One of two side supports that hang a drone's battery frame and hose from the plate that carries its arms. Datum: the frame's top, in the middle of its length; x is measured from the aircraft's centre line.

- Frame: M8 threads at x = 240, y = ±225, height 0.
- Plate: underside at height 486; M8 at x = 240, y = ±60. Screw heads leave only y = ±110 clear.
- Blocks: under each M8 bolt's head at the frame, and each nut at the plate, an aluminium block clamps the support. It is 25 mm wide (x = 227.5 to 252.5), 40 mm long and 6 mm thick.
- Crossbars at front and rear lie on faces at y = ±265, with M6 screws at x = 241, heights 76, 226 and 271. They are fitted from outside, with no hand behind.
- Room: x = 226 (battery tray) to 265 (edge of the housing's opening).
- Thin leads cross it at y = ±150, height 321.
- Load: 1.8 kN of pull, and 210 N fore and aft at height 160. Hard landings push it upward.

80 a year.

A flat web with folded edges uses the narrow room between batteries and housing best, and needs no tooling at this number. I laser-cut it from 2.5 mm 5052-H32, which folds without cracking, and bend four flanges inward.

The web stands at x = 258. It is 490 mm wide at the frame's bolts and 520 mm at the crossbars, and tapers above them to 180 mm under the plate, to stay between the screw heads. There the pull is 1,800 / (180 × 2.5) = 4 MPa. The thickness is needed in the flanges, which bend beside the bolts. They also need the blocks: from the edge of a bare head or nut to the web's middle is 10.25 mm, and over 40 mm of flange a bolt's half of the pull would give 900 × 10.25 / (40 × 2.5² / 6) = 221 MPa, past the sheet's yield strength of about 190 MPa. The blocks reach to the bend, which leaves 4.25 mm and 92 MPa.

The bottom and top flanges take the M8 bolts, 18 mm from the web's outer face. The two upright flanges stiffen the edges against landing loads. They also carry the crossbars: pressed-in M6 nuts take the screws from outside.

A triangular window lightens the web and leaves two sloping legs that lead the pull from the wide foot to the narrow head. Two 18 mm holes take grommets for the leads; on one of the two pylons, only one hole is used.

The part in CadQuery (millimetres):

```python
"""Pylon. x runs along the aircraft, from the middle of the frame's length; y is the height above the ground, with the frame's top at 369;
z runs inward from the web's outer face, which stands 258 from the aircraft's centre line."""

import math
import cadquery as cq

ROTOR_R, POD_Z = 1900, 1045
DIHEDRAL = 4.5
CLEAR = {3: 3.4, 4: 4.5, 5: 5.5, 6: 6.6, 8: 9, 10: 11}
SLEEVE_X = -140
MOUTH_R = ROTOR_R + SLEEVE_X
HUB_R = 220
HUB_GAP = 65
PLATE_T = 4
TAN = math.tan(math.radians(DIHEDRAL))
HUB_Z = POD_Z - (MOUTH_R - HUB_R) * TAN
LOWER_Z = HUB_Z - HUB_GAP - PLATE_T
TUB_Z = 760
GASKET_GAP = 2
BOX_H = 458
BOX_T = 3
BOX_TOP = TUB_Z - GASKET_GAP
FLOOR_Z = BOX_TOP - BOX_H
RAIL_H = 60
RAIL_X = 240
PAD_T = 6
RAIL_Z = FLOOR_Z + BOX_T + PAD_T
RAIL_TOP = RAIL_Z + RAIL_H
CLINCH_D = 8.7
PYLON_T, PYLON_X, PYLON_Y, PYLON_LIP, PYLON_BOLT_Y, PYLON_TOP_BOLT_Y = 2.5, 258, 265, 30, 225, 60
PYLON_SHOULDER_Z, PYLON_NUT_X, GATE_Z, BRACE_SCREW_Z = 660, 241, 445, (595, 640)
LEADWAY_D = 18
LEADWAY_Y = 150
LEADWAY_Z = 690


def flange(t, a, b, reach, holes):
    """A square flange, bent at a radius of t on the edge a to b of a web that lies left of that edge, from z = 0 to t.
    It reaches so far upward from the web's far face; holes are (along the edge, from that face, diameter)."""
    a, b = cq.Vector(*a), cq.Vector(*b)
    along = (b - a).normalized()
    out = along.cross(cq.Vector(0, 0, 1))
    k = math.sqrt(0.5)
    leg = (
        cq.Workplane(cq.Plane(origin=b, xDir=out, normal=a - b))
        .moveTo(0, 0)
        .threePointArc((2 * t * k, 2 * t * (1 - k)), (2 * t, 2 * t))
        .lineTo(2 * t, reach)
        .lineTo(t, reach)
        .lineTo(t, 2 * t)
        .threePointArc((t * k, t * (2 - k)), (0, t))
        .close()
        .extrude((b - a).Length)
    )
    for u, v, d in holes:
        leg = leg.cut(cq.Workplane(cq.Plane(origin=a, xDir=along, normal=out)).center(u, v).circle(d / 2).extrude(3 * t))
    return leg


PYLON_FOOT, PYLON_HEAD, PYLON_SIDE = RAIL_TOP + 2 * PYLON_T, LOWER_Z - 2 * PYLON_T, PYLON_Y - 2 * PYLON_T
PYLON_NUTS_Z, PYLON_KNEE = (GATE_Z, *BRACE_SCREW_Z), RAIL_TOP + 40
PYLON_FLANGES = [
    ((-245, PYLON_FOOT), (245, PYLON_FOOT), PYLON_LIP, [(245 + k * PYLON_BOLT_Y, PYLON_X - RAIL_X, CLEAR[8]) for k in (-1, 1)]),
    ((90, PYLON_HEAD), (-90, PYLON_HEAD), PYLON_LIP, [(90 + k * PYLON_TOP_BOLT_Y, PYLON_X - RAIL_X, CLEAR[8]) for k in (-1, 1)]),
    ((PYLON_SIDE, PYLON_KNEE), (PYLON_SIDE, PYLON_SHOULDER_Z), PYLON_LIP, [(z - PYLON_KNEE, PYLON_X - PYLON_NUT_X, CLINCH_D) for z in PYLON_NUTS_Z]),
    ((-PYLON_SIDE, PYLON_SHOULDER_Z), (-PYLON_SIDE, PYLON_KNEE), PYLON_LIP, [(PYLON_SHOULDER_Z - z, PYLON_X - PYLON_NUT_X, CLINCH_D) for z in PYLON_NUTS_Z])]


def both_sides(right):
    return right + [(-x, y) for x, y in right[::-1]]


def pylon_web():
    windows = cq.Workplane("XY").polyline([(-150, 420), (150, 420), (0, 730)]).close().extrude(PYLON_T).edges("|Z").fillet(25)
    return (
        cq.Workplane("XY")
        .polyline(both_sides([(245, PYLON_FOOT), (245, PYLON_KNEE), (PYLON_SIDE, PYLON_KNEE), (PYLON_SIDE, PYLON_SHOULDER_Z), (245, PYLON_SHOULDER_Z), (90, PYLON_HEAD - 15), (90, PYLON_HEAD)]))
        .close()
        .pushPoints([(-LEADWAY_Y, LEADWAY_Z), (LEADWAY_Y, LEADWAY_Z)])
        .circle(LEADWAY_D / 2)
        .extrude(PYLON_T)
        .cut(windows)
    )


pylon = pylon_web()
for f in PYLON_FLANGES:
    pylon = pylon.union(flange(PYLON_T, *f))

result = pylon
```
